We need a cover that closes the gap between torso shells and head, round a neck that doesn't move. Datum: the neck's axis on the frame's top face, y back, z up.

The neck post is 34 mm in diameter and has two M3 threads in its back, at z 64 and 84. The cover goes on from above, before the head is fitted, and is screwed from behind.

Seen from the front, the chest shield's edge is level at z −16 over the middle, then climbs from x ±53 to x ±109 at z +35; the corner between is rounded to 45 mm. The back shell's edge is level at z +21 and climbs from x ±61 to the same points, with its corner rounded to 60 mm; two notches 27 mm wide, at x ±48, break it for the lifting eyes. The head's floor, at z 96, has an oval opening 82 wide and 84 long, centred at y +1; the cover must run up through it.

Lifting eyes stand at x ±48, behind y 62, from z 4 to 41. Keep clear of them. One per robot, 100 a year; indoors.

The screw wells in the back lie across a mould's draw, so a moulded collar would need a slide. Sintered in PA12 and painted, it comes out as one piece with a 2 mm wall and no side seams.

The lower edge follows the chest shield in front and the back shell behind, with a seam to both of 0.6 mm where they are level and 0.7 to 0.9 mm where they climb. Over the notches for the lifting eyes it stands free. The top is open and narrows to 76 × 79 mm. It rises to z 108, inside the head, and passes the oval opening with about 1 mm to spare, so no gap shows into the neck.

Two wells of 10.5 mm outside diameter reach from the back of the skin to the post. Each has a 6.5 mm bore for screw head and driver, and a 3 mm floor with a 3.4 mm hole that bears on the post at y 17. The screws thus clamp solid material and don't pull the thin skin inward. The floors are hollowed to the post's radius of 17 mm and bear over their whole width: flat ones would touch the round post along a line only, with 0.8 mm of air at their rims, and the cover could rock.

The model, in build123d:

```python
"""Neck cover. Heights count from 548 below the frame's top face, which is the brief's z 0."""

import math
from bisect import bisect
from functools import cache
from itertools import accumulate
from build123d import *

WALL = 2
SEAM = 0.6


def centred(rows):
    return [(z, -half, half, front, back, n, 0) for z, half, front, back, n in rows]


TORSO_ROWS = centred([(103, 68, -62, 62, 2.6), (114, 93, -73, 74, 2.8), (134, 112, -82, 84, 3), (165, 121, -88, 91, 3.2), (260, 127, -98, 98, 3.2),
                      (356, 137, -104, 100, 3.2), (412, 150, -106, 100, 3.2), (440, 166, -104, 99, 3.3), (465, 180, -100, 96, 3.5),
                      (510, 171, -88, 87, 3.8), (553, 156, -64, 68, 3.4), (568, 133, -57, 62, 2.8), (583, 105, -52, 57, 2.4),
                      (601, 74, -46, 51, 2.2), (622, 50, -42, 45, 2), (641, 40, -40, 42, 2), (656, 38, -39, 40, 2)])
NECKLINE = [(52, 533, 45), (108, 584, 0), (108, 700, 0)]
NAPE_LINE = [(60, 570, 60), (108, 584, 0), (108, 700, 0)]
CREASE, CREASE_END, CREASE_FLANK = (422, 3), (464, 1.5), 30  # height and rise of the chest's ridge, in the middle and at the armpits
CLEAR = {2: 2.2, 2.5: 2.9, 3: 3.4, 4: 4.5, 5: 5.5, 6: 6.6, 8: 9}
COUNTERBORE = {3: 6.5, 4: 8, 5: 9.5, 6: 11}
NECK_D = 34
NECK_SCREWS = (612, 632)


def section(x, y0, y1, z0, z1, n, mid, slope):
    """The outline across X at x: y0 to y1 wide at height mid, z0 to z1 high. n: 2 an ellipse, 3 full, 6 nearly square; (above, below) if they differ. Both halves lean in from mid by slope, the draft."""
    y, half, edges = (y0 + y1) / 2, (y1 - y0) / 2, []
    for high, power in zip((z1 - mid, z0 - mid), n if isinstance(n, tuple) else (n, n)):
        if abs(high) < 1e-6:
            edges.append(Edge.make_line((x, y1, mid), (x, y0, mid)))
            continue
        lean = min(slope * abs(high), 0.6 * half)
        turns = [k * math.pi / 400 for k in range(401)]
        rise = [abs(math.sin(t)) ** (2 / power) if 0 < k < 400 else 0 for k, t in enumerate(turns)]
        fine = [Vector(x, y + (half - lean * r) * math.copysign(abs(math.cos(t)) ** (2 / power), math.cos(t)), mid + high * r) for t, r in zip(turns, rise)]
        run = [0, *accumulate((b - a).length for a, b in zip(fine, fine[1:]))]
        spots = [(bisect(run, s := run[-1] * k / 12) - 1, s) for k in range(1, 12)]
        points = [fine[0], *(fine[i] + (fine[i + 1] - fine[i]) * ((s - run[i]) / (run[i + 1] - run[i])) for i, s in spots), fine[-1]]
        ways = [Vector(0, -lean, way * high).normalized() * (run[-1] / 12) for way in (1, -1)]
        edges.append(Edge.make_spline(points, ways, parameters=list(range(13)), scale=False))
    return Wire(edges)


def even(rows):
    """Rows at even steps, on curves that pass through the given ones and never overshoot them: a loft through uneven sections bulges."""
    flat = [(*r[:5], *(r[5] if isinstance(r[5], tuple) else (r[5], r[5])), r[6]) for r in rows]
    steps = [math.hypot(b[0] - a[0], max(abs(v - u) for u, v in zip(a[1:5], b[1:5]))) for a, b in zip(flat, flat[1:])]
    rates = [[(v - u) / h for u, v in zip(a, b)] for a, b, h in zip(flat, flat[1:], steps)]
    slopes = [rates[0], *([2 * p * q / (p + q) if p * q > 0 else 0 for p, q in zip(a, b)] for a, b in zip(rates, rates[1:])), rates[-1]]
    out, count = [], min(max(round(sum(steps) / 15), 20), 40)
    for i in range(count):
        s, k = i * sum(steps) / (count - 1), 0
        while k < len(steps) - 1 and s > steps[k]:
            s, k = s - steps[k], k + 1
        t, h = s / steps[k], steps[k]
        r = [(1 + 2 * t) * (1 - t) ** 2 * a + t * (1 - t) ** 2 * h * p + t * t * (3 - 2 * t) * b + t * t * (t - 1) * h * q for a, b, p, q in zip(flat[k], flat[k + 1], slopes[k], slopes[k + 1])]
        out.append((*r[:5], (r[5], r[6]), r[7]))
    return out


UPRIGHT = Plane((0, 0, 0), x_dir=(0, 0, 1), z_dir=(0, 1, 0))


def skin(rows, wall=0.0, ends=(-1, 1), at=UPRIGHT, draft=0.0):
    """A smooth solid through rows. With wall: the room inside it, whose two ends are shifted by ends (outward to leave them open)."""
    if wall:
        near = [(rows[max(k - 1, 0)], rows[min(k + 1, len(rows) - 1)]) for k in range(len(rows))]
        inset = [[wall * min(math.hypot(1, (b[i] - a[i]) / (b[0] - a[0])), 2.6) * (1 if i % 2 else -1) for i in range(1, 5)] for a, b in near]
        rows = [[r[0], *(v if v == r[6] else v + d for v, d in zip(r[1:5], by)), *r[5:]] for r, by in zip(rows, inset)]
        rows[0][0] += ends[0]
        rows[-1][0] += ends[1]
    return Solid.make_loft([at * section(*r, math.tan(math.radians(draft))) for r in even(rows)])


X, Y, Z = Vector(1, 0, 0), Vector(0, 1, 0), Vector(0, 0, 1)


def outline(corners):
    """A sketch through (x, y, corner radius)."""
    with BuildSketch(mode=Mode.PRIVATE) as sketch:
        area = sum(a[0] * b[1] - b[0] * a[1] for a, b in zip(corners, corners[1:] + corners[:1]))
        Polygon(*[c[:2] for c in corners][::1 if area > 0 else -1], align=None)
        for x, y, radius in corners:
            if radius:
                fillet(sketch.vertices().sort_by_distance((x, y, 0))[0], radius)
    return sketch.sketch


def both_sides(half):
    return half + [(-x, y, r) for x, y, r in half[::-1] if x]


def disc(d, centre=(0, 0)):
    return Face(Wire.make_circle(d / 2, Plane((*centre, 0))))


def prism(sketch, axis, start, end, mode=Mode.ADD):
    """Extrudes a sketch along an axis; the sketch's coordinates are the other two, in their order."""
    plane, way = {"x": (Plane.YZ.offset(start), X), "y": (Plane.XZ.offset(-start), Y), "z": (Plane.XY.offset(start), Z)}[axis]
    return extrude(plane * sketch, amount=end - start, dir=way, mode=mode)


def cut(sketch, axis, start, end):
    prism(sketch, axis, start, end, Mode.SUBTRACT)


def boss_in(body, axis, at, d, start, end):
    """A round boss that ends inside a shell's wall; body is the skin at half the wall."""
    add(prism(disc(d, at), axis, start, end, Mode.PRIVATE) & body)


SHELL_DRAFT = 2.5


@cache
def torso(wall=0.0, swells=0):
    """With wall: the room inside a sheet of even thickness, whose corners are sharper than the skin's. swells: above (1) or below (-1) the chest's crease."""
    def shaped(z, _, side, front, back, n, mid):
        half, corner = (side + back) / 2, 2 ** (0.5 - 1 / n[0])
        deeper, wider = (abs(swells) * rise * min(max(1 + swells * (z - at) / CREASE_FLANK, 0), 2.5) ** 2 for at, rise in (CREASE, CREASE_END))
        return z, -side - wider, side + wider, front - deeper, back + deeper, 1 / (0.5 - math.log2((half * corner - wall) / (half - wall))), mid

    return skin([shaped(*row) for row in even(TORSO_ROWS)], wall, (0.2, 1), draft=SHELL_DRAFT)


def panel(half, grown=0.0):
    """A front outline from its left half, moved outward and down by grown."""
    return outline(both_sides([(x + grown, z - grown, r) for x, z, r in half]))


def screw_wells(body, heights):
    """Wells from the back down to the neck post, hollowed to its radius"""
    for z in heights:
        boss_in(body, "y", (0, z), 10.5, NECK_D / 2 - 1, 120)
        cut(disc(NECK_D), "z", z - 6, z + 6)  # the post's round back
        cut(disc(COUNTERBORE[3], (0, z)), "y", NECK_D / 2 + 3, 120)
        cut(disc(CLEAR[3], (0, z)), "y", 0, 120)


with BuildPart() as cover:
    prism(panel(NECKLINE), "y", -130, SEAM / 2)
    prism(panel(NAPE_LINE), "y", SEAM / 2, 130)
    add(torso(), mode=Mode.INTERSECT)
    add(torso(WALL), mode=Mode.SUBTRACT)
    screw_wells(torso(WALL / 2), NECK_SCREWS)

result = cover.part
```
